- Rear cover of a servo motor: shields the encoder and carries both cable receptacles.
- Datum: bracket's rear face, z = 0, on the axis; y up. Nothing may pass z = 31.
- Encoder and leads inside: radius 32.7, up to z = 20.5; an earth lug with its screw and washer reaches radius 34.8, up to z = 3.6.
- Four M3 x 20 screws into the bracket at radius 42, from 59°, every 90°; the bracket gives 6 of thread.
- Tie-screw heads, 5.5 across and 3 high, stand on the bracket at radius 42.5, from 31°.
- Bracket and cover must touch metal to metal, for earth. Sealing ring supplied: 1 thick, radius 35.2 to 38.2.
- Signal receptacle on top at x = -13, z = 14.1: foot 18.8 x 16, pilot 12.4. M2 screws at (x -20, z 8.5) and (x -6, z 19.7).
- Power receptacle on the +x side at z = 11.9: M16 x 1.5, flange 20 across.
- IP55; 20,000 a year.

Two connector seats at right angles to the opening suit a die casting with one slide for each. A380 also gives the earth path. The lip, both seats and the gasket recess are milled; the power port is tapped.

The recess is 0.8 mm deep for a 1 mm gasket, so the rim lands on metal with the rubber squeezed by a fifth. The lip is notched round the four tie-screw heads. The crown is notched too, down to z = 14.5, where 20 mm screws reach 5.5 mm into the bracket.

The inside is 36.1 mm in radius at the mouth, drafted by 2°, and 21 mm deep, just clear of the leads. The end wall is 2.5 mm. The side wall, about 4 mm, would give the M16 x 1.5 thread under three turns, so a 20 mm boss brings the side seat out to 44 mm from the axis. An inner boss keeps the rear M2 hole blind; without it the hole would break into the room and leak.

The model, in CadQuery:

```python
"""Encoder cover."""

from math import cos, radians, sin, tan
import cadquery as cq

STOCK = 0.5
SHORT_DRAFT = 1.5
CORE_DRAFT = 3
M2 = 2
M3 = 3
M16 = 16
PITCH = {M2: 0.4, M3: 0.5, M16: 1.5}
CLEARANCE = {M2: 2.4, M3: 3.4}
FRAME_HALF = 40.4
COVER_HALF = 40
RELIEF_INSET, RELIEF_R, CORNER_R = 14.4, 7, 2
TIE_ANGLE = 31
COVER_SCREW_R, COVER_SCREW_ANGLE = 42, 90 - TIE_ANGLE
BRACKET_END_AT = 53.5
COVER_PARTING_AT = 59
COVER_STEP_AT = 68
END_AT = 77
COVER_AT = BRACKET_END_AT  # bare metal on bare metal, which also earths the cover
COVER_LENGTH = END_AT - COVER_AT
COVER_EDGE_R, COVER_WALL, COVER_ROOM_R, COVER_ROOM_DRAFT = 0.8, 2.5, 36.1, 2
SCREW_RECESS_FROM, SCREW_RECESS_R, COVER_NOTCH_EDGE_R = (18.3, 32.7), 2.8, 1.6
COVER_PARTING, COVER_PARTING_STEP = COVER_PARTING_AT - COVER_AT, 0.15
HEAD_RELIEF_FROM, HEAD_RELIEF_R = (33.1, 18.6), 2.8
GASKET_RECESS_R = 38.4
GASKET_RECESS = 0.8
BLIND_BOSS_W, BLIND_BOSS_FROM, BLIND_BOSS_H = 5, 33.4, 3.7
PORT_AT, PORT_HEIGHT, PORT_BOSS_D, PORT_BOSS_FROM, PORT_CORE_D, PORT_THREAD = 65.4, 44, 20, 38.5, 13.6, 9
PORT = cq.Plane(origin=(PORT_HEIGHT, 0, PORT_AT - COVER_AT), xDir=(0, 1, 0), normal=(1, 0, 0))
SEAT_X, SEAT_AT, SEAT_W, SEAT_HEIGHT = -13, 67.6, 21, 40
SEAT = cq.Plane(origin=(SEAT_X, SEAT_HEIGHT, SEAT_AT - COVER_AT), xDir=(1, 0, 0), normal=(0, 1, 0))
WINDOW_D = 12.8
RECEPTACLE_SCREW_XY, RECEPTACLE_THREAD = (-7, 5.6), 4.2


def polar(r, angle):
    return r * cos(radians(angle)), r * sin(radians(angle))


def slope(angle, length):
    return length * tan(radians(angle))


def bolt_circle(r, count, first):
    return [polar(r, first + 360 * k / count) for k in range(count)]


COVER_HOLES = bolt_circle(COVER_SCREW_R, 4, COVER_SCREW_ANGLE)
RECEPTACLE_HOLES = [(side * RECEPTACLE_SCREW_XY[0], side * RECEPTACLE_SCREW_XY[1]) for side in (1, -1)]


def turned(points):
    """A section of (radius, z) corners, revolved about Z."""
    return cq.Workplane("XZ").polyline(points).close().revolve(360, (0, 0, 0), (0, 1, 0))


def tapped_hole(d, depth):
    """A hole down from z = 0: its thread, and the drill's run-out and point under it."""
    drill_r, drill_depth = (d - PITCH[d]) / 2, depth + 2 * PITCH[d]
    return turned([
        (0, 0), (d / 2, 0), (d / 2, -depth), (drill_r, -depth),
        (drill_r, -drill_depth), (0, -drill_depth - slope(20, drill_r)),
    ])


def body_outline(half, corner_r=CORNER_R):
    """The housings' outline; a smaller one lies evenly inside the frame's."""
    less = FRAME_HALF - half
    return (
        cq.Sketch()
        .rect(2 * half, 2 * half)
        .rarray(2 * half, 2 * half, 2, 2)
        .rect(2 * RELIEF_INSET, 2 * RELIEF_INSET, mode="s")
        .reset()
        .vertices()
        .filter(lambda v: max(abs(v.X), abs(v.Y)) < half - 0.01)
        .fillet(RELIEF_R + less)
        .reset()
        .vertices()
        .filter(lambda v: max(abs(v.X), abs(v.Y)) > half - 0.01)
        .fillet(corner_r)
        .reset()
    )


def pinwheel(corner, radius):
    """Four notches in the outline, one at each screw; corner: the first notch's inner corner."""
    reach = 20
    notch = (
        cq.Sketch()
        .push([(corner[0] + reach / 2, corner[1] + reach / 2)])
        .rect(reach, reach)
        .reset()
        .vertices()
        .fillet(radius)
        .reset()
    )
    turns = [cq.Location((0, 0, 0), (0, 0, 1), 90 * k) for k in range(4)]
    return cq.Sketch().push(turns).face(notch).reset()


def cover_room():
    top = COVER_LENGTH - COVER_WALL
    room = (
        turned([(0, -STOCK), (COVER_ROOM_R, -STOCK), (COVER_ROOM_R - slope(COVER_ROOM_DRAFT, top), top), (0, top)])
        .edges(">Z")
        .fillet(1.5)
    )
    # a boss keeps the receptacle's rear screw hole blind
    boss = (
        cq.Workplane("XY", origin=(SEAT_X + RECEPTACLE_HOLES[1][0], BLIND_BOSS_FROM + BLIND_BOSS_W / 2, top))
        .placeSketch(cq.Sketch().rect(BLIND_BOSS_W, BLIND_BOSS_W).vertices().fillet(1).reset())
        .extrude(-BLIND_BOSS_H, taper=CORE_DRAFT)
    )
    return room.cut(boss)


def cover_window():
    """The wires' way from the room up to the connector seat."""
    deep, out = 14, 12
    window = turned([
        (0, -deep),
        (WINDOW_D / 2 - slope(2, deep) / 2, -deep),
        (WINDOW_D / 2 + slope(2, deep + 2 * out) / 2, out),
        (0, out),
    ])
    return window.val().moved(cq.Location(SEAT))


def port_core():
    """The cored hole of the power connector's port."""
    deep, out = 14, 22
    core = turned([
        (0, -deep),
        (PORT_CORE_D / 2 - slope(CORE_DRAFT, deep), -deep),
        (PORT_CORE_D / 2 + slope(CORE_DRAFT, out), out),
        (0, out),
    ])
    return core.val().moved(cq.Location(PORT))


def notched_outline(half, corner, radius, edge_r):
    """The outline less four notches, with the edges that these leave rounded."""

    def at_mouth(v):
        near, far = sorted((abs(v.X), abs(v.Y)))
        on_end = far > half - 0.01 and abs(near - corner[0]) < 0.01
        on_side = abs(far - corner[1]) < 0.01 and near > corner[0] + radius + 0.01
        return on_end or on_side

    return (
        body_outline(half)
        .face(pinwheel(corner, radius), mode="s")
        .reset()
        .vertices()
        .filter(at_mouth)
        .fillet(edge_r)
        .reset()
    )


def encoder_cover_casting():
    parting, crown = cq.Workplane("XY", origin=(0, 0, COVER_PARTING)).plane, COVER_LENGTH - COVER_PARTING
    casting = (
        cq.Workplane(parting)
        .placeSketch(notched_outline(COVER_HALF, SCREW_RECESS_FROM, SCREW_RECESS_R, COVER_NOTCH_EDGE_R))
        .extrude(crown, taper=SHORT_DRAFT)
        .faces(">Z")
        .edges()
        .fillet(COVER_EDGE_R)
    )
    step = (
        cq.Workplane(parting)
        .placeSketch(body_outline(COVER_HALF))
        .extrude(COVER_STEP_AT - COVER_PARTING_AT, taper=SHORT_DRAFT)
    )
    # pad of the connector seat
    pad = (
        cq.Workplane(parting)
        .center(SEAT_X, SEAT_HEIGHT + STOCK + slope(SHORT_DRAFT, crown) - 3 / 2)
        .rect(SEAT_W, 3)
        .extrude(crown, taper=SHORT_DRAFT)
    )
    # the lip, with a relief for the head of each tie screw
    lip = (
        cq.Workplane(parting)
        .placeSketch(
            body_outline(COVER_HALF - COVER_PARTING_STEP)
            .face(pinwheel(HEAD_RELIEF_FROM, HEAD_RELIEF_R), mode="s")
            .reset()
        )
        .extrude(-COVER_PARTING - STOCK, taper=SHORT_DRAFT)
    )
    # boss of the power connector
    boss = (
        cq.Workplane(PORT)
        .workplane(offset=STOCK)
        .circle(PORT_BOSS_D / 2)
        .extrude(PORT_BOSS_FROM - PORT_HEIGHT - STOCK, taper=-CORE_DRAFT)
    )
    return (
        casting.union(step)
        .union(pad)
        .union(lip)
        .union(boss)
        .cut(cover_room())
        .cut(cover_window())
        .cut(port_core())
    )


# the machined faces: the joint, the connector seat and the port
machined = cq.Workplane("XY").box(100, 100, 50, centered=False).translate((PORT_HEIGHT - 100, SEAT_HEIGHT - 100, 0))

cover = (
    encoder_cover_casting()
    .intersect(machined)
    .cut(cq.Workplane(PORT).circle(M16 / 2).extrude(-PORT_THREAD - 2 * PITCH[M16]))
    .cut(cq.Workplane("XY").circle(GASKET_RECESS_R).extrude(GASKET_RECESS))
    .cut(cq.Workplane("XY").pushPoints(COVER_HOLES).circle(CLEARANCE[M3] / 2).extrude(COVER_LENGTH))
)
for x, y in RECEPTACLE_HOLES:
    hole = tapped_hole(M2, RECEPTACLE_THREAD).val()
    cover = cover.cut(hole.moved(cq.Location(SEAT) * cq.Location((x, y, 0))))

result = cover
```
